A prosthetic hand, its forearm and its display post all meet at this part. Datum: forearm axis; x toward the fingers, y toward the thumb, z out of the back.

- Forearm: face at x = -1, about 56 by 44 mm. It is printed in PA12. It has four M3 threads on a 38 mm circle at 45 degrees, in pressed-in inserts 4 mm across and 4 mm long, and two 4 mm pegs, 3 mm long, at y = 0, z = ±15.
- Hand: a flat frame whose back face is at z = -9.5. M3 screws come up at x = 12.6, y = -11, -4 and 3; M4 at x = 9.5, y = -24 and 25.
- Post: 20 mm slotted profile, front face at z = -10. One M4 bolt along z at (6, -43.5), with a 9 mm washer.
- Six motor leads pass in a 14 mm hole at y = 15, z = 2.6.
- A 50 N push on a straight fingertip, 208 mm away, bends the joint with about 10.4 N m.
- Yearly: 50.

Three neighbours meet here in two planes at right angles, so I mill the part from solid 6061. A bent sheet would have no depth for the threads.

The body is a plate 6 mm thick across the forearm's end. The M3 heads are sunk 3.2 mm into it, which keeps them out of the hand. The 10.4 N m pulls on two screws 27 mm from the other pair, so each takes about 190 N. That is little for a steel M3 screw, and 6061 is strong enough under its head. The weak link is the insert's grip in the forearm's plastic: 190 N on the 50 mm² of its side is about 4 MPa. Solid PA12 bears several times that, but the grip depends on how the insert is set, so one should be pulled from a printed sample before the first batch.

Two ledges, 8 mm deep, stand out from the plate over the hand's frame. They carry its five threads in two rows, x = 9.5 and 12.6. The leads' hole passes between them.

For the post, a tab 10 mm thick runs out to y = -49.5 and widens to 14 mm along x, so the washer sits fully on metal. The peg holes are 0.4 mm over size: the pegs only locate, and the screws hold.

CAD program (OpenSCAD, mm):

```openscad
// Wrist plate.

$fn = 96;
eps = 0.01;

CLEAR_3 = 3.4;
CLEAR_4 = 4.5;
FRAME_Z = [-12, -9.5];
HEEL_SCREWS = [[9.5, -24], [9.5, 25]];
LEDGE_SCREWS = [for (y = [-11, -4, 3]) [12.6, y]];
WRIST_X = [-1, 5];
TAB_X = 13;
WRIST_HALF = [28.5, 20];
WRIST_FLAT = 17;
TAB_END = -49.5;
TAB_T = 10;
TAB_BOLT = [6, -43.5];
TAB_PAD = -35;
LEDGE_X = 15.8;
LEDGE_Y = 6.5;
LEDGE_TOP = -1.5;
FOREARM_SCREWS = [for (k = [0:3]) 19 * [cos(45 + 90 * k), sin(45 + 90 * k)]];  // on a 38 circle
WRIST_COUNTERBORE = [6, 3.2];
PEGS = [[0, -15], [0, 15]];
PEG_D = 4;
CABLE_HOLE = [15, 2.6];
CABLE_HOLE_D = 14;

wide = WRIST_HALF[0];
deep = WRIST_HALF[1];
flat = WRIST_FLAT;
ledge = FRAME_Z[1];

function unit(v) = v / norm(v);

// The arc that rounds the corner here, between its neighbours.
function corner_arc(before, here, after, radius) =
    let (
        come = unit(here - before),
        go = unit(after - here),
        turn = atan2(cross(come, go), come * go),
        r = sign(turn) * radius,
        middle = unit(come + go),
        centre = here + [-middle[1], middle[0]] * r / cos(turn / 2),
        start = atan2(come[1], come[0]) - 90,
        steps = radius > 0 ? max(1, ceil($fn * abs(turn) / 360)) : 0
    )
    [for (k = [0:steps])
        let (a = start + turn * k / max(1, steps))
        centre + r * [cos(a), sin(a)]];

// A polygon with round corners [x, y, r], anticlockwise.
module outline(corners) {
    n = len(corners);
    points = [for (c = corners) [c[0], c[1]]];
    polygon([for (i = [0:n - 1])
        each corner_arc(points[(i + n - 1) % n], points[i], points[(i + 1) % n], corners[i][2])]);
}

module rectangle(x0, x1, y0, y1, r = 0) {
    outline([[x0, y0, r], [x1, y0, r], [x1, y1, r], [x0, y1, r]]);
}

module shape() {
    outline([
        [TAB_END, -deep, 0.5],
        [flat, -deep, 2],
        [wide, ledge, 2],
        [wide, -ledge, 2],
        [flat, deep, 2],
        [-flat, deep, 2],
        [-wide, -ledge, 2],
        [-wide, TAB_T - deep, 3.2],
        [TAB_END, TAB_T - deep, 0.5]
    ]);
}

// Extrudes a YZ profile along x.
module along_x(x0, x1) {
    translate([x0, 0, 0])
        rotate([90, 0, 90])
            linear_extrude(x1 - x0)
                children();
}

module face() {
    translate([WRIST_X[1], 0, 0])
        rotate([90, 0, 90])
            children();
}

// Holes into a plane: through all, or flat-bottomed to a depth.
module drill(points, d, depth = 0) {
    for (p = points)
        translate([p[0], p[1], depth > 0 ? -depth : -100])
            cylinder(d = d, h = depth > 0 ? depth + eps : 200);
}

module bosses() {
    along_x(WRIST_X[0], TAB_X)
        rectangle(-60, TAB_PAD, -30, 0);
    along_x(WRIST_X[0], LEDGE_X)
        rectangle(-wide + 0.6, LEDGE_Y, ledge, LEDGE_TOP, 1);
    along_x(WRIST_X[0], TAB_X)
        rectangle(21.5, 40, ledge, LEDGE_TOP, 1);
}

difference() {
    intersection() {
        along_x(WRIST_X[0], LEDGE_X + 1)
            shape();
        union() {
            along_x(WRIST_X[0] - 1, WRIST_X[1])
                rectangle(-70, 50, -40, 40);
            bosses();
        }
    }
    face() {
        drill(FOREARM_SCREWS, CLEAR_3);
        drill(FOREARM_SCREWS, WRIST_COUNTERBORE[0], WRIST_COUNTERBORE[1]);
        drill(PEGS, PEG_D + 0.4);
        drill([CABLE_HOLE], CABLE_HOLE_D);
    }
    drill(LEDGE_SCREWS, 3);
    drill(HEEL_SCREWS, 4);
    drill([TAB_BOLT], CLEAR_4);
}
```
